A dispensing robot picks up exchangeable pump chips with magnets, and two of these pins in the arm's head put each chip in its exact place. From the head's flat underside, the head has holes of 2.02 mm, reamed 4 mm deep, 10 mm apart; the chip, drawn up against that face, has a round hole of about 2.1 mm for one pin and a slot for the other, both 2.2 mm deep with a mouth that opens to 3 mm over the first 0.5 mm. The chip may arrive askew and must drop off freely; if the arm runs it against a dock, the pins take up to 7 N sideways; they are wiped with 70% ethanol, and 600 are needed a year.

What matters here is the end that enters the chip. With a flat end 2 mm wide, the pin would find the 3 mm mouth only within 0.5 mm. A rounded nose, 1.2 mm long and 0.8 mm wide at its tip, finds it within (3 - 0.8)/2 = 1.1 mm and then slides the chip into line.

The pin is 2 mm across and 6 mm long. It stands out by 2 mm, so 0.2 mm stays free at the bottom of the chip's hole and the chip can lie flat on the head. Above the nose it has its full diameter for 0.8 mm, of which about 0.3 mm lies beyond the chip's widened mouth and locates it. The other 4 mm sit in the head, where the 0.02 mm of play takes retaining compound; a 0.3 mm chamfer leads that end in.

If one pin took all 7 N at its tip, it would bend with 7 x 2 / 0.785 = 18 MPa, far below what stainless steel bears. Grade 303 turns cleanly at this size, and the polished surface lets the chip slide off.

The part in CadQuery (millimetres):

```python
"""Head pin. z = 0 is its end inside the head, z = 4 the head's underside; +Z points down into the chip."""

import cadquery as cq

HEAD_PIN_IN = 4
HEAD_PIN_OUT = 2
HEAD_PIN = (2, HEAD_PIN_IN + HEAD_PIN_OUT)
HEAD_NOSE = (1.2, 0.8)
TURN_CHAMFER = 0.3

d, length = HEAD_PIN
long, flat = HEAD_NOSE
edge = TURN_CHAMFER

result = (
    cq.Workplane("XZ")
    .lineTo(d / 2 - edge, 0)
    .lineTo(d / 2, edge)
    .lineTo(d / 2, length - long)
    .tangentArcPoint((flat / 2, length), relative=False)
    .lineTo(0, length)
    .close()
    .revolve(360, (0, 0, 0), (0, 1, 0))
)
```
